- Stops a cabinet door at 100° and spares its hinges.
- Datum, seen from above with the door shut: the hinge axis; x along the door, y back into the cabinet.
- On the door: a 5 mm pin at x 90, y 2, which swings with it.
- On the cabinet: a fixed post at x 170, y 40, with a shoulder 8 in diameter and 3.6 long under a wider head.
- The door must also shut fully.
- Load: 100 N against the open door, 475 mm from the hinge.
- Worked by hand, indoors.
- 1,200 a year.

Pin and post are 88.6 mm apart with the door shut and 224.4 mm at 100°. A flat link with an eye at the pin and a long slot round the post follows that movement, and the slot's far end is the stop.

The eye is 5.3. The slot is 8.4 wide for the 8 mm shoulder. Its near end leaves 5 mm beyond the shut position, so the link never holds the door off its seal.

At 100° the line of pull passes 65 mm from the hinge, so the link sees 100 × 475 / 65 = 730 N. Beside the slot there is 4.8 mm of metal on each side, 2.5 thick: 730 / 24 = 30 MPa. The end wall behind the slot is 8.8 mm.

A thickness of 2.5 mm leaves 1.1 mm of play under the post's head, so the link slides freely. It is laser cut from DC01, 18 wide, then tumbled and zinc plated, since it rubs on the post at every opening.

CAD program (CadQuery, mm):

```python
"""Door stay. The origin is the middle of the pin's eye, not the hinge axis; the slot runs along +x, and the thickness up from z = 0."""

import math

import cadquery as cq

WIDTH = 600
FRAME_T = 2.5
HINGE_IN = 10  # the hinge axis, from the cabinet's side and the door's face
HINGE_X = WIDTH / 2 - HINGE_IN
PIN_HOLE = 5.3
DOOR_SWING = 100  # where its stay stops a wide door
STAY_PIN, STAY_POST = cq.Vector(-200, 12), cq.Vector(-120, 50)  # on the door and on the cabinet, door shut: x from the cabinet's middle, y from the door's face
STAY_W = 18
STAY_SLOT = 8.4
SHOULDER_D = 8


def stay_line(pin, post, swing):
    """From a stay's pin to its post, with the door so far open."""
    hinge = cq.Vector(-HINGE_X, HINGE_IN)
    arm = pin - hinge
    a = math.radians(-swing)
    turned = cq.Vector(
        arm.x * math.cos(a) - arm.y * math.sin(a),
        arm.x * math.sin(a) + arm.y * math.cos(a),
    )
    return post - hinge - turned


pin = STAY_PIN
post = STAY_POST
t = FRAME_T

near, far = stay_line(pin, post, 0).Length - 5, stay_line(pin, post, DOOR_SWING).Length - (STAY_SLOT - SHOULDER_D) / 2
stay = (
    cq.Workplane("XY")
    .moveTo(far / 2 + 2, 0)
    .slot2D(far + 4 + STAY_W, STAY_W)
    .moveTo((near + far) / 2, 0)
    .slot2D(far - near + STAY_SLOT, STAY_SLOT)
    .moveTo(0, 0)
    .circle(PIN_HOLE / 2)
    .extrude(t)
)

result = stay
```
